What does a folding cart post turn on? That is this part: 2,000 a year, out in the rain at times, and never oiled.

The post is an aluminium tube with 8 mm cross holes. It stands between two 2.5 mm side plates, also with 8 mm holes, whose inner faces are 31.9 mm apart. The post must stay free to turn, and the plates must not spread. A hard push on the cart levers the post against its lock, 30 mm above the pivot, and puts about 2,300 N across the pivot, shared by the two plates.

It goes in last, from one side, through plates, tube and a plastic plug with an 8.5 mm hole. Only 10 mm is free beyond the plates' outer faces, where a neighbouring post folds past.

An M8 lock nut is 9.2 mm high and, with its bolt's end, would fill the free room; it could also squeeze the plates onto the post. I use a plain sleeve that spans the whole stack, 31.9 + 2 × 2.5 = 36.9 mm, with a low-headed M5 screw in each end. The heads bear on the sleeve's ends and overlap the plates, so they stop the plates spreading without clamping the post. They stand 2.75 mm out.

The sleeve is 7.95 mm across, 0.05 mm under its holes, so it slides in by hand and adds little play. A 0.2 mm chamfer at each end helps it find the second plate.

Both ends are tapped 14 mm deep. The weakest section is therefore the threaded tube where plate meets post: 30 mm² at each of two planes, or 2,300 / 60 = 38 MPa.

Stainless 303 carries that easily, stands up to occasional rain and turns well from bar.

CAD program (CadQuery, mm):

```python
"""Pivot sleeve."""

import cadquery as cq

T = 2.5
PIVOT_D = 8
SPIGOT_D = 31.7
SPIGOT_PLAY = 0.2
SLEEVE_D = PIVOT_D - 0.05
SLEEVE_TAP = 14
GAP = SPIGOT_D + SPIGOT_PLAY


def turned(outline):
    """A solid of revolution about z, from (radius, z) points."""
    return (
        cq.Workplane("XZ")
        .polyline(outline)
        .close()
        .revolve(360, (0, 0, 0), (0, 1, 0))
    )


SLEEVE_L = GAP + 2 * T

r = SLEEVE_D / 2
half = [(2.1, SLEEVE_TAP), (2.5, SLEEVE_TAP), (2.5, 0), (r - 0.2, 0), (r, 0.2)]

result = turned(half + [(x, SLEEVE_L - z) for x, z in reversed(half)])
```
